The moving root of an artificial thumb holds a worm drive that climbs round a fixed gear. Datum: hinge axis, on the centre plane (mm). Yearly need: 120.

- Fixed bracket: ears 10.8 apart. A 2.5 hinge pin runs in two flanged bushes: 4.1 outside, 1.5 long, flange 5.1 × 0.5.
- A fixed 3 mm pin, at 4.7 radius, crosses the housing. It starts 50° from the worm's side and must stop the thumb at both ends of 75°.
- Gear: a sector of ten teeth, 6.75 radius, 5 wide, hub 6.4 wide. At the start its teeth reach from 38° ahead of the worm's side to 103° behind it. It enters from the front. A thin cap later closes the front and wraps over the top, down to 1 above the hinge at the rear.
- Worm axis: 9.25 from the hinge. It needs a 4.1 bush seat 3.9 ahead, an 8 mm bearing bore behind, and a motor sleeve, 11.2 outside, with M8.5 × 0.5 thread and 8.7 pilot, seated 12 behind.
- Plastic covers fasten at the sides with M2 screws.
- Locked load: 590 N along the worm, 340 N per hinge bush.

Gear mesh and stops depend on how the bores lie to each other, so everything is cut in one block of 7075-T6. It is milled and polished.

The block is 10.4 mm wide, 0.2 mm clear of each ear. Recesses 0.4 mm deep leave the bush flanges 0.1 mm proud as running faces. The gear's tunnel is 7 mm wide, which leaves 1.7 mm side walls and room for the 6.4 mm hub.

A curved slot, 3.3 mm wide, runs through both walls for the fixed pin. Its ends are the stops, so no extra parts are needed. Between slot and bush seat 1 mm of wall remains, less at the recess.

The worm's bores lie in one line and widen toward the rear: 4.1, 7.9, 8, thread, 8.7 mm. All can be cut from that end, which keeps them concentric. Above the hinge the block is round, at 7 mm radius; below it the front is flat, 7 mm ahead. The tunnel's end breaks through the back of the round in a slit about 1.3 mm high, which the cap must cover too. Two cross holes take the covers' M2 screws.

The model, in build123d:

```python
"""Thumb housing."""

from math import degrees
from build123d import *

MODULE = 0.5
TEETH = 25
WORM_PITCH_D = 6
WHEEL_W = 5
PITCH_R, WHEEL_R, WHEEL_ROOT_R = (MODULE * (TEETH + more) / 2 for more in (0, 2, -2.5))
CENTRES = PITCH_R + WORM_PITCH_D / 2
FRONT_SEAT = 3.9
CHAMBER_D = 7.9
REAR_BORE_D = 8
REAR_BORE_END = -4
BARREL_THREAD_END = -7.4
RETAINER_D = 8.5
RETAINER_PILOT = (8.7, 0.9)
FLANGE_ROOM_D = 10.5
HOUSING_BACK, MOTOR_FACE = -12, -13.2
RETAINER_RELIEF = (HOUSING_BACK + RETAINER_PILOT[1], HOUSING_BACK + RETAINER_PILOT[1] + 0.8)
PILOT_BORE_END = RETAINER_RELIEF[0] + 0.3
HOUSING_W = 10.4
DRUM_R = 7
NOTCH_END = -3.4
BARREL_BOTTOM = -CENTRES - HOUSING_W / 2
BARREL_CHAMFER, CHIN = 2.6, (3, -11.8)
TUNNEL_W, THUMB_TUNNEL_W, TUNNEL_R, LEDGE_Z = 7.9, 7, 1.3, 2.2  # the tunnel is THUMB_TUNNEL_W wide here; LEDGE_Z is its roof at the rear
TUNNEL_STEPS = [(1.3, -6.4, 5.6, TUNNEL_W), (NOTCH_END, -6.4, 4.6, TUNNEL_W), (-5.4, -6.4, LEDGE_Z, TUNNEL_W), (-7, -4.6, LEDGE_Z, WHEEL_W + 1)]  # end, floor, roof, width
TAIL_TOP = 0.2
TAIL_UNDER = -3.9
THUMB_TAIL_END = -15.5
CUTTER_R = 1.5  # inside corners that a mill leaves
PIN_D = 2.5
DRIVE_PIN_D = 3
DRIVE_R = 4.7
DRIVE_ANGLE = 320
ARC_SLOT_W = 3.3
PIVOT_BUSH = (PIN_D, 4.1, 1.5, 5.1, 0.5)
BUSH_SINK, BUSH_SINK_D = 0.4, 5.3
THUMB_RANGE = 75
SLEEVE_D = 11.2
SLEEVE_ROOM_D = SLEEVE_D + 0.4
SHROUD_SCREW, CORE_SCREW = (-5.6, -2.6), (-13.3, -1.7)  # in the thumb housing's side


def across(y):
    """The plane square to the worm's axis at y; a sketch on it reads (x, z), and its normal points to the motor."""
    return Plane.XZ.offset(-y)


def outline(points, radius=0):
    """A polygon face, its corners rounded by radius; a point's third number is its own radius."""
    with BuildSketch(mode=Mode.PRIVATE) as sketch:
        area = sum(a[0] * b[1] - a[1] * b[0] for a, b in zip(points, [*points[1:], points[0]]))
        Polygon(*[p[:2] for p in points[::1 if area > 0 else -1]], align=None)
        for p in points:
            if r := p[2] if len(p) > 2 else radius:
                fillet(sketch.vertices().sort_by_distance((p[0], p[1], 0))[0], r)
    return sketch.sketch.face()


def oblong(u0, u1, v0, v1, radius=0):
    return outline([(u0, v0), (u1, v0), (u1, v1), (u0, v1)], radius)


def rod_y(d, y0, y1, x=0, z=0):
    return Solid.make_cylinder(d / 2, y1 - y0, Plane((x, y0, z), z_dir=(0, 1, 0)))


def rod_x(d, x0, x1, y=0, z=0):
    return Solid.make_cylinder(d / 2, x1 - x0, Plane((x0, y, z), z_dir=(1, 0, 0)))


def turned(profile):
    """A solid of revolution about z from (diameter, z) points."""
    return Solid.revolve(Plane.XZ * outline([(d / 2, z) for d, z in profile]), 360, Axis.Z)


def barrel_chamfers(side, bottom):
    return [outline([(s * (side + 1), bottom + BARREL_CHAMFER + 1), (s * (side - BARREL_CHAMFER - 1), bottom - 1), (s * (side + 1), bottom - 1)]) for s in (-1, 1)]


def worm_bores():
    """The motor sleeve's spot face, pilot and thread, the rear bearing's seat, the worm chamber and the front bush's seat, in one line."""
    pilot = RETAINER_PILOT[0]
    return Pos(0, 0, -CENTRES) * Rot(-90, 0, 0) * turned([
        (0, MOTOR_FACE - 1), (FLANGE_ROOM_D, MOTOR_FACE - 1), (FLANGE_ROOM_D, HOUSING_BACK), (pilot, HOUSING_BACK), (pilot, PILOT_BORE_END), (RETAINER_D, PILOT_BORE_END), (RETAINER_D, BARREL_THREAD_END),
        (REAR_BORE_D, BARREL_THREAD_END), (REAR_BORE_D, REAR_BORE_END), (CHAMBER_D, REAR_BORE_END), (CHAMBER_D, FRONT_SEAT), (PIVOT_BUSH[1], FRONT_SEAT), (PIVOT_BUSH[1], DRUM_R + 1), (0, DRUM_R + 1)])


def drive_housing(tunnel_w, tail_end, slot_range, tail_r=0):
    """The block with its worm bores, gear tunnel, pin slot and hinge bore; the bush recesses, screw holes and room for the sleeve follow below."""
    side = HOUSING_W / 2
    slack = degrees((ARC_SLOT_W - DRIVE_PIN_D) / 2 / DRIVE_R)
    with BuildPart(mode=Mode.PRIVATE) as housing:
        with BuildSketch(Plane.YZ) as profile:
            add(outline([(DRUM_R, 0), (0, TAIL_TOP), (tail_end, TAIL_TOP, tail_r), (tail_end, TAIL_UNDER), (HOUSING_BACK, TAIL_UNDER, CUTTER_R), (HOUSING_BACK, BARREL_BOTTOM),
                         (CHIN[0], BARREL_BOTTOM), (DRUM_R, CHIN[1])]))
            Circle(DRUM_R)
            fillet(profile.vertices().sort_by_distance((-DRUM_R, TAIL_TOP, 0))[0], 1.3)
        extrude(amount=side, both=True)
        with BuildSketch(across(DRUM_R + 1)):
            add(barrel_chamfers(side, BARREL_BOTTOM))
        extrude(amount=DRUM_R - HOUSING_BACK + 2, mode=Mode.SUBTRACT)
        add(worm_bores(), mode=Mode.SUBTRACT)
        for end, floor, roof, width in TUNNEL_STEPS:  # the sector's room
            with BuildSketch(across(DRUM_R + 1)):
                half = min(width, tunnel_w) / 2
                add(oblong(-half, half, floor, roof, TUNNEL_R))
            extrude(amount=DRUM_R + 1 - end, mode=Mode.SUBTRACT)
        with BuildSketch(Plane.YZ):  # the ends of the drive pin's slot are the stops
            SlotArc(Edge.make_circle(DRIVE_R, start_angle=DRIVE_ANGLE + slack, end_angle=DRIVE_ANGLE + slot_range - slack), ARC_SLOT_W)
            Circle(PIVOT_BUSH[1] / 2)
        extrude(amount=side, both=True, mode=Mode.SUBTRACT)
    return housing.part


side = HOUSING_W / 2
with BuildPart() as housing:
    add(drive_housing(THUMB_TUNNEL_W, THUMB_TAIL_END, THUMB_RANGE, 1.9))
    add([rod_x(BUSH_SINK_D, side - BUSH_SINK, side), rod_x(BUSH_SINK_D, -side, BUSH_SINK - side)], mode=Mode.SUBTRACT)
    add([rod_x(2, -HOUSING_W, HOUSING_W, *at) for at in (SHROUD_SCREW, CORE_SCREW)], mode=Mode.SUBTRACT)
    add(rod_y(SLEEVE_ROOM_D, THUMB_TAIL_END, HOUSING_BACK, 0, -CENTRES), mode=Mode.SUBTRACT)

result = housing.part
```
